This part closes a harvester head's saw box from below, and scrapes over stumps and stones. Take x to the right and y to the back from the middle of the face that stems rest against, with z = 0 at the part's underside. The end guard's rear face lies at y = −243, from x = −525 to −344; the left wall's inner face runs from (−514, −238) to (−613, −25). A 10 mm back wall stands on the part, its inner face passing (−602, −47), (130, 375) and (222, 305), as does a 50 mm round bar at (−488, −218). An M10 sprocket bolt at (−400, −95) is undone from below, and the parked saw bar's centreline runs from there at 33° to x, with the chain's cutters reaching 53 mm to either side. Stems of up to 470 mm, touching y = 0 at x = 0, must pass in front. We need 80 a year.

One flat plate does this. It is 12 mm S355, which welds readily to its neighbours and stands scraping. Laser cutting gives the long curved outline without a tool, which suits 80 a year.

The left and front edges butt against the side wall and the end guard. At the back, the plate runs a few millimetres past the wall's outer face, as a ledge for the weld. The front edge sweeps back round the stem and stays about 28 mm clear of a 470 mm one.

A 28 mm hole under the sprocket lets a socket reach the M10 bolt's 16 mm head.

One compromise remains. Near the middle, the front edge lies only 21 mm in front of the parked bar's centreline, so the chain's cutting side overhangs it by about 32 mm.

CAD program (build123d, mm):

```python
"""Box floor."""

import math
from build123d import *

THIN = 12


def polar(radius, angle, about=(0, 0)):
    return (about[0] + radius * math.cos(math.radians(angle)), about[1] + radius * math.sin(math.radians(angle)))


BOX_X = -525
BOX_Y = -255
SIDE_HEADING, SIDE_L = 115, 235  # the left wall splays out behind the end guard
SAW = (-400, -95)


def outline(*corners):
    """A face inside corners (x, y) or (x, y, radius)."""
    points, stops = [Vector(c[0], c[1]) for c in corners], []
    for k, corner in enumerate(corners):
        here = points[k]
        if len(corner) < 3:
            stops.append([here])
            continue
        back, on = (points[k - 1] - here).normalized(), (points[(k + 1) % len(points)] - here).normalized()
        half = math.acos(back.dot(on)) / 2
        reach = corner[2] / math.tan(half)
        stops.append([here + back * reach, here + (back + on).normalized() * corner[2] * (1 / math.sin(half) - 1), here + on * reach])
    edges = [Edge.make_three_point_arc(*stop) for stop in stops if len(stop) == 3]
    edges += [Edge.make_line(a[-1], b[0]) for a, b in zip(stops, stops[1:] + stops[:1]) if (a[-1] - b[0]).length > 1e-6]
    return Face(Wire(edges))


def holes(diameter, *centres):
    return [Pos(*centre) * Face(Wire.make_circle(diameter / 2)) for centre in centres]


CUT = Mode.SUBTRACT


def side_point(along, inward):
    return polar(inward, SIDE_HEADING - 90, polar(along, SIDE_HEADING, (BOX_X, BOX_Y + THIN)))


SIDE_FRONT, SIDE_REAR = side_point(THIN / math.tan(math.radians(SIDE_HEADING)), THIN), side_point(SIDE_L - 10, THIN)

front = [SIDE_FRONT, (-350, BOX_Y + THIN), (-352, -230), (-275, -214, 25), (-239, -109, 60), (-51, 109, 80), (126, 194)]
with BuildPart() as floor:
    with BuildSketch():
        add(outline(*front, (238, 310, 15), (130, 392, 20), SIDE_REAR))
        add(holes(28, SAW), mode=CUT)  # for the sprocket's bolt
    extrude(amount=THIN)

result = floor.part
```
